A planter row unit rises and falls on two parallel arms. This is the lower one, and it also stops the travel at 17° up and down.

Datum: front pivot axis, middle plane.
- Pivots at 0 and 350 mm, each on two 25 mm pins that stand out from a barrel 65 mm long.
- Downforce springs hook on 12 mm pins, 98 and 252 mm back, on both sides.
- The upright's flat front, 45 mm wide, lies 64.5 mm ahead of the rear pivot and stays vertical. It can take the stops.
- Fully raised, the sides pass V notches 55 mm from the middle, 62.4 mm wide and 31.2 mm deep, cut from 55 mm below the rear pivot, 66 to 97 mm ahead.
- The sides and rear eyes must also clear the upright's flange. Its top edge, about 130 mm wide, is 34 mm below the rear pivot, and its front is 29 mm ahead.
- Load: 5.3 kN of pull. At the upper stop a net 2.3 kN lifts the rear pivots.

Soil and grit get everywhere. Make 400 a year.

The arm is a ladder: two rails, 42 to 57.5 mm from the middle, joined by two flared rungs, a front tie and a rear web. Ductile iron, sand cast and parted at pivot height, gives all of this in one piece with bosses where they are needed.

Each eye is bored 32 mm for a flanged bush 25 mm long. Half the pull on it makes 2650 / (25 × 25) = 4.2 MPa. The eye's 29 mm radius leaves 13 mm of iron round the bush. The spring points are bored 18 mm, with raised pads, for steel bushes.

The stops are two sloped pads on the rear web, cut so that each lies flat on the upright at its end of travel. The upper stop acts 43 mm from the pivot, so it takes 2.3 × 335 / 43 = 18 kN. Over 11.5 × 45 mm that is about 35 MPa. Point contact there would dent the iron.

The model, in FreeCAD:

```python
"""Lower arm."""

import math
import FreeCAD as App
import Part
from FreeCAD import Vector

DRAFT = 1.5
SMALL_COVE = 2.5
LINK = 350
FLOAT = 17  # degrees up and down
BARREL_Y = 32.5
END_PLAY = 0.5
BUSH_D = 32
BUSH_LIP = 3.5
LOWER_BUSH = 25
LOWER_EYE_R = 29
LOWER_EYE = LOWER_BUSH - BUSH_LIP
LOWER_RAIL = (42, 57.5)
LOWER_RUNGS = (149, 215)
LOWER_ANCHORS = (98, 252)
ANCHOR_D = 18
ANCHOR_FLANGE = 27
ANCHOR_PAD = 2
WEB_X, WEB_H, TIE_X, TIE_H = (259, 274), 25, (40, 54), 15
STOP_PADS, STOP_Y = ((-28, -17), (24, 36)), 27
SHELF_Y = 91
FRONT_X = -66
COLUMN_X = FRONT_X + 1.5
EYE_GAP = END_PLAY + BUSH_LIP  # the bushes' flanges take the side thrust
LOWER_EYES = [(0, BARREL_Y + EYE_GAP), (LINK, BARREL_Y + EYE_GAP)]

ORIGIN = Vector(0, 0, 0)
X_AXIS = Vector(1, 0, 0)
Y_AXIS = Vector(0, 1, 0)
Z_AXIS = Vector(0, 0, 1)


def outline(corners):
    """A polygon of corners (x, y) or, where rounded, (x, y, radius)."""
    points = [Vector(c[0], c[1], 0) for c in corners]
    path = []
    for i, corner in enumerate(corners):
        point = points[i]
        if len(corner) == 2:
            path.append((point,))
            continue
        radius = corner[2]
        before = (points[i - 1] - point).normalize()
        after = (points[(i + 1) % len(points)] - point).normalize()
        half_angle = before.getAngle(after) / 2
        reach = radius / math.tan(half_angle)
        middle = (before + after).normalize() * (radius / math.sin(half_angle) - radius)
        path.append((point + before * reach, point + middle, point + after * reach))
    edges = []
    for i, stops in enumerate(path):
        edges.append(Part.LineSegment(path[i - 1][-1], stops[0]).toShape())
        if len(stops) == 3:
            edges.append(Part.Arc(*stops).toShape())
    return Part.Face(Part.Wire(edges))


def half_slab(x0, x1, y0, y1, half, edge=0):
    """The upper half of a slab, standing on the parting plane."""
    inset = half * math.tan(math.radians(DRAFT))
    # The wedge narrows along its Y, which is then turned up to Z.
    shape = Part.makeWedge(
        x0, 0, -y1, -y1 + inset, x0 + inset,
        x1, half, -y0, -y0 - inset, x1 - inset,
    ).rotated(ORIGIN, X_AXIS, 90)
    if edge:
        rim = [e for e in shape.Edges if e.CenterOfMass.z > half - 0.1]
        shape = shape.makeFillet(edge, rim)
    return shape


def slab(x0, x1, y0, y1, half):
    """A cast shape: drafted both ways from its parting plane."""
    upper = half_slab(x0, x1, y0, y1, half)
    lower = half_slab(x0, x1, -y1, -y0, half).rotated(ORIGIN, X_AXIS, 180)
    return upper.fuse(lower)


def half_frame(profile, plan, inner, members):
    """Two rails and their cross members, above the parting plane only."""
    side = outline(profile).rotated(ORIGIN, X_AXIS, 90)
    rail = side.extrude(Vector(0, 90, 0)).common(half_slab(*plan, 55))
    rims = [
        e
        for e in rail.Edges
        if e.CenterOfMass.z > 12
        and abs(e.tangentAt(e.FirstParameter).y) < 0.9
        and e.Length > 1
        and 1 < e.CenterOfMass.x < LINK - 1
    ]
    rail = rail.makeFillet(2.5, rims)
    frame = rail.fuse(rail.mirror(ORIGIN, Y_AXIS))
    for x0, x1, half, edge in members:
        member = half_slab(x0, x1, -inner - 5, inner + 5, half, edge)
        frame = frame.fuse(member).removeSplitter()
        # Coves where the cross member runs into the inner faces of the rails.
        roots = []
        for y0, y1 in ((-inner - 2, -inner + 1), (inner - 1, inner + 2)):
            box = App.BoundBox(x0 - 1, y0, -1, x1 + 1, y1, half + 1)
            roots += [e for e in frame.Edges if box.isInside(e.BoundBox)]
        frame = frame.makeFillet(SMALL_COVE, roots)
    return frame


def ladder(profile, plan, rail, members, eyes, eye_r, eye_l, rungs, anchors):
    """Two rails with eyes and anchor pads, joined by flared rungs; parted at the height of the pivots."""
    upside_down = [(x, -z, *radius) for x, z, *radius in profile]
    upper = half_frame(profile, plan, rail[0], members)
    lower = half_frame(upside_down, plan, rail[0], members).mirror(ORIGIN, Z_AXIS)
    arm = upper.fuse(lower)

    fittings = [Part.makeCylinder(eye_r, eye_l, Vector(x, y, 0), Y_AXIS) for x, y in eyes]
    for x in anchors:
        fittings.append(
            Part.makeCone(
                ANCHOR_FLANGE / 2 + 3.5,
                ANCHOR_FLANGE / 2 + 1,
                ANCHOR_PAD + 3,
                Vector(x, rail[1] - 3, 0),
                Y_AXIS,
            )
        )
    for fitting in fittings:
        arm = arm.fuse(fitting).fuse(fitting.mirror(ORIGIN, Y_AXIS))

    rung = outline([(0, -rail[0] - 2), (19.5, -rail[0] - 2), (19.5, -rail[0] + 1), (12.5, -rail[0] + 8, 14), (11, 0, 200),
                    (12.5, rail[0] - 8, 14), (19.5, rail[0] - 1), (19.5, rail[0] + 2), (0, rail[0] + 2)])
    rung = rung.revolve(ORIGIN, Y_AXIS, 360)
    if rung.Volume < 0:
        rung.reverse()
    for x in rungs:
        arm = arm.fuse(rung.translated(Vector(x, 0, 0)))
    return arm


def arm_bores(eyes, anchors):
    bushes = [
        Part.makeCylinder(BUSH_D / 2, 2 * SHELF_Y, Vector(x, -SHELF_Y, 0), Y_AXIS)
        for x, _ in eyes
    ]
    pins = [
        Part.makeCylinder(ANCHOR_D / 2, 2 * SHELF_Y, Vector(x, -SHELF_Y, 0), Y_AXIS)
        for x in anchors
    ]
    return bushes + pins


def lower_arm_blank():
    inner, outer = LOWER_RAIL
    profile = [(0, 24), (233, 38, 30), (272, 53, 5), (283, 26, 6), (297, 25, 6), (303, 39, 5), (LINK, 25),
               (LINK, -26), (323, -22, 30), (298, -13, 14), (272, -35, 20), (54, -35, 60), (0, -25)]
    plan = (-5, LINK + 5, inner, outer)
    # Two pads of the cross web lie flat on the upright's front, one at each end of the float.
    pads = [[(LINK + (COLUMN_X - abs(z) * math.sin(math.radians(FLOAT))) / math.cos(math.radians(FLOAT)), z) for z in pad] for pad in STOP_PADS]
    members = ((*TIE_X, TIE_H, 3), (*WEB_X, WEB_H, 0))
    blank = ladder(profile, plan, LOWER_RAIL, members, LOWER_EYES, LOWER_EYE_R, LOWER_EYE, LOWER_RUNGS, LOWER_ANCHORS)
    stops = outline(
        [(WEB_X[0], STOP_PADS[0][0]), *pads[0], (WEB_X[1] + 4, 0), *pads[1], (WEB_X[0], STOP_PADS[1][1])]
    ).rotated(ORIGIN, X_AXIS, 90)
    stops = stops.translated(Vector(0, -inner, 0)).extrude(Vector(0, 2 * inner, 0))
    stops = stops.common(slab(WEB_X[0] + 1, LINK, -STOP_Y, STOP_Y, 40))
    return blank.fuse(stops)


result = lower_arm_blank().cut(arm_bores(LOWER_EYES, LOWER_ANCHORS)).removeSplitter()
Part.show(result)
```
